Behind a robot's elbow is a hatch through which fitters reach the cable plugs. Design its cover, which has to complete the elbow's rounded back.

Datum: centre of the hatch on the elbow's flat rear face; x across, y up, z to the rear. The elbow axis runs along x, 54 mm in front of this face. Seen from the side, the elbow's outline is elliptical about that axis: 70 mm to the rear, 78 mm up and 88 mm down. Across, it is 107 mm wide.

The elbow swings between two cheeks 113 mm apart. The hatch is 52 mm (x) × 50 mm (y) with 10 mm corners. Four M4 threads, 7 mm deep, lie at x = ±36, y = ±29. A foam gasket of 84 × 70 mm, 2 mm thick, is to be set to 1.4 mm.

Nothing sticks out of the hatch. Expect oil mist and light knocks. 2,000 a year.

The given ellipse settles the outside. Where it meets the flat face the cover is about 106 mm high and 107 mm wide, and it rises 15.9 mm to the rear. It keeps 3 mm from each cheek at the face, and more farther out, since its sides lean in by 3° for the mould.

This is a curved white shell at 2,000 a year, so I mould it in PC-ABS with a 3 mm wall.

The gasket is much smaller than the cover. So the outer wall itself can land on the elbow all round it, and no separate lip is needed. Inside, a 1.8 mm rib follows the hatch 1 mm outside its edge and ends 1.4 mm above the face, which sets the foam. The four screw posts end at the same height.

The screws sit well inside the outline here, so their wells can be closed tubes with 2 mm walls. Their floors are 2 mm thick, and the heads disappear below the curved surface.

The part in CadQuery (millimetres):

```python
"""Elbow cover."""

import math
import cadquery as cq

CLEAR = {3: 3.4, 4: 4.5, 5: 5.5, 6: 6.6, 8: 9, 10: 11}
DRAFT = 1.5
FOAM_SET = 1.4
COVER_WALL = 3
SEAL_RIB = (1.8, 0.3)
SCREW_WELL = (3.8, 2)
ELBOW_ROWS = [(0, -88, 78, -53.5, 53.5, 16, 16), (40, -78, 86, -53.5, 53.5, 19, 19), (80, -56, 90, -53, 53, 23, 23), (120, -27, 91, -52.5, 52.5, 26, 26), (144, -24, 91, -52, 52, 26, 26), (158, -24, 91, -52, 52, 26, 26)]
ELBOW_BACK = 54
ELBOW_TAIL = 70
ELBOW_WINDOW = (52, 50, 10)
ELBOW_SCREWS = (72, 58)


def sin(angle):
    return math.sin(math.radians(angle))


def cos(angle):
    return math.cos(math.radians(angle))


def tan(angle):
    return math.tan(math.radians(angle))


def slab(w, h, r):
    return cq.Sketch().rect(w, h).vertices().fillet(r)


def spun(profile):
    """A profile of (radius, height), turned about Z and set at each screw."""
    post = cq.Workplane("XZ").polyline(profile).close().revolve(360, (0, 0, 0), (0, 1, 0)).val()
    return (
        cq.Workplane("XY", origin=(0, 0, FOAM_SET))
        .rarray(*ELBOW_SCREWS, 2, 2)
        .eachpoint(lambda loc: post.moved(loc), True)
    )


def tapered(gap, k, start, end, draft=1):
    """A drafted block, larger than the window by gap all round at the start; it widens for k = 1 and narrows for k = -1."""
    w, h, r = ELBOW_WINDOW
    more = gap + k * (end - start) * tan(draft)
    return (
        cq.Workplane("XY", origin=(0, 0, start))
        .placeSketch(
            slab(w + 2 * gap, h + 2 * gap, r + gap),
            slab(w + 2 * more, h + 2 * more, r + more).moved(cq.Location(cq.Vector(0, 0, end - start))),
        )
        .loft(ruled=True)
    )


def section(z, u0, u1, v0, v1, ru, rv):
    """A link's outline at z, u along Y and v along X: widest at the parting v = 0, leaning in from it, with corners of ru by rv."""
    edges, lean, full = [], tan(DRAFT + 1), 0.56

    def spot(p):
        return cq.Vector(p[1], p[0], z)

    for v, a, b in ((v1, u1, u0), (v0, u0, u1)):
        way, rise = math.copysign(1, b - a), math.copysign(min(rv, 0.96 * abs(v)), v)
        slip = way * lean * abs(v - rise)
        turn = way * min(ru, 0.48 * abs(b - a) - abs(slip))
        near = [
            (a + slip, v - rise),
            (a + slip + way * lean * full * abs(rise), v - rise * (1 - full)),
            (a + slip + turn * (1 - full), v),
            (a + slip + turn, v),
        ]
        far = [(a + b - u, w) for u, w in near[::-1]]
        edges += [
            cq.Edge.makeLine(spot((a, 0)), spot(near[0])),
            cq.Edge.makeBezier([spot(p) for p in near]),
            cq.Edge.makeLine(spot(near[3]), spot(far[0])),
            cq.Edge.makeBezier([spot(p) for p in far]),
            cq.Edge.makeLine(spot(far[3]), spot((b, 0))),
        ]
    return cq.Wire.assembleEdges(edges)


def elbow_cap(wall=0):
    """The elbow's barrel, carried on behind its flat back with draft on its sides; or the inside of that, behind the wall. Its z = 0 lies on that back."""
    _, low, high, _, half, ru, rv = ELBOW_ROWS[0]
    first, rows = math.degrees(math.asin(ELBOW_BACK / (ELBOW_TAIL - wall))), []
    for a in (first + (87 - first) * k / 6 for k in range(7)):
        z = (ELBOW_TAIL - wall) * sin(a) - ELBOW_BACK
        side = half - wall - z * tan(3)
        rows.append((z, (low + wall) * cos(a), (high - wall) * cos(a), -side, side, (ru - wall) * cos(a), rv - wall))
    return cq.Workplane(obj=cq.Solid.makeLoft([section(*r) for r in rows]))


def elbow_cover_room():
    (rib, _), (well, wall) = SEAL_RIB, SCREW_WELL
    outer = tapered(1 + rib, 1, FOAM_SET, 20)
    inner = tapered(1, -1, FOAM_SET, 20)
    posts = spun([(0, 0), (well + wall, 0), (well + wall + 0.35, 20), (0, 20)])
    return elbow_cap(COVER_WALL).cut(outer.cut(inner)).cut(posts)


def make_elbow_cover():
    """Its wall lands on the elbow, round the gasket."""
    wells = spun([(0, 0), (CLEAR[4] / 2, 0), (CLEAR[4] / 2, 2), (SCREW_WELL[0], 2), (SCREW_WELL[0] + 0.35, 20), (0, 20)])
    return elbow_cap().cut(elbow_cover_room()).cut(wells)


result = make_elbow_cover()
```
